Carries a fixed wheel axle on the plastic side rail of a small combat robot, and sets the tension of that wheel's belt.

- Datum: rail's outer face, on the axis of a 12 mm hole. The HDPE web there is 6.3 mm thick.
- Axle: shoulder screw, 8 mm shoulder 40 mm long, M6 thread. The underside of its head stands 35.5 mm out from the datum. An M6 nut on a 15.9 mm washer pulls from behind the web.
- The wheel hub turns on the axle; its 18 mm neck begins 3.7 mm out from the datum.
- Tension: the axle must move at least 0.5 mm either way along the rail and then stay put. There is no room for an idler.
- Load: 240 N at mid-wheel, 24 mm out from the datum, in a landing.
- The nut must stay tight although HDPE creeps.
- Twelve a year.

An eccentric gives the adjustment without another part. The axle's seat lies 0.8 mm off the spigot's centre. Turned 45 degrees either way, it moves the axle by 0.8 x sin 45° = 0.57 mm. A 2 mm hole in the rim takes a pin to turn it by.

The landing tilts the boss with 240 N x 24 mm = 5.8 N m. A 24.5 mm flange spreads this over the soft rail. It is 3.42 mm thick and stops 0.28 mm short of the hub.

The spigot is 6.15 mm long in a 6.3 mm web. The nut therefore squeezes the plastic by 0.15 mm and then meets metal, so creep can't slacken it much. The 8 mm seat is 7.9 mm deep, and the axle's shoulder lands on the 1.65 mm left under it.

Flange and spigot are turned from 6061 bar. The off-centre seat is milled, and the pin hole is drilled in a jig.

The model, in CadQuery:

```python
"""Axle boss. Spreads the axle's load into the rail and tensions its belt. The flange's underside lies at z = 0, and the throw on +x."""

import cadquery as cq

RAIL_Y = 40
RAIL_T = 9.5
RAIL_OUT = RAIL_Y + RAIL_T
LEAD_IN = 0.4
PLATE_T = 3.42  # the flange's thickness
PLATE_OUT = RAIL_OUT + PLATE_T
AXLE_D, AXLE_L, AXLE_HEAD_Y = 8, 40, 85  # ISO 7379 8 x 40
BOSS_D = 24.5
BOSS_SPIGOT_D, BOSS_BORE, RAIL_GRIP = 12, 6.4, 0.08
BOSS_THROW, BOSS_PIN_D, BOSS_PIN_DEPTH = 0.8, 2, 5
AXLE_WEB_T, WEB_SQUEEZE = 6.3, 0.15  # the nut squeezes the rail by this much before it meets the boss
BOSS_SPIGOT_L = AXLE_WEB_T - WEB_SQUEEZE
BOSS_SEAT_DEPTH = PLATE_OUT - AXLE_HEAD_Y + AXLE_L

boss = (
    cq.Workplane("XY")
    .circle(BOSS_D / 2)
    .extrude(PLATE_T)
    .union(cq.Workplane("XY").circle((BOSS_SPIGOT_D + RAIL_GRIP) / 2).extrude(-BOSS_SPIGOT_L))
    .faces("<Z or >Z")
    .edges()
    .chamfer(LEAD_IN)
    .faces(">Z")
    .workplane(origin=(BOSS_THROW, 0, 0))
    .cboreHole(BOSS_BORE, AXLE_D, BOSS_SEAT_DEPTH)
    .faces(">Z")
    .edges(cq.selectors.RadiusNthSelector(0))
    .chamfer(LEAD_IN)
)
pin_hole = (
    cq.Workplane("YZ", origin=(-BOSS_D / 2, 0, PLATE_T / 2))
    .circle(BOSS_PIN_D / 2)
    .extrude(BOSS_PIN_DEPTH)
)

result = boss.cut(pin_hole)
```
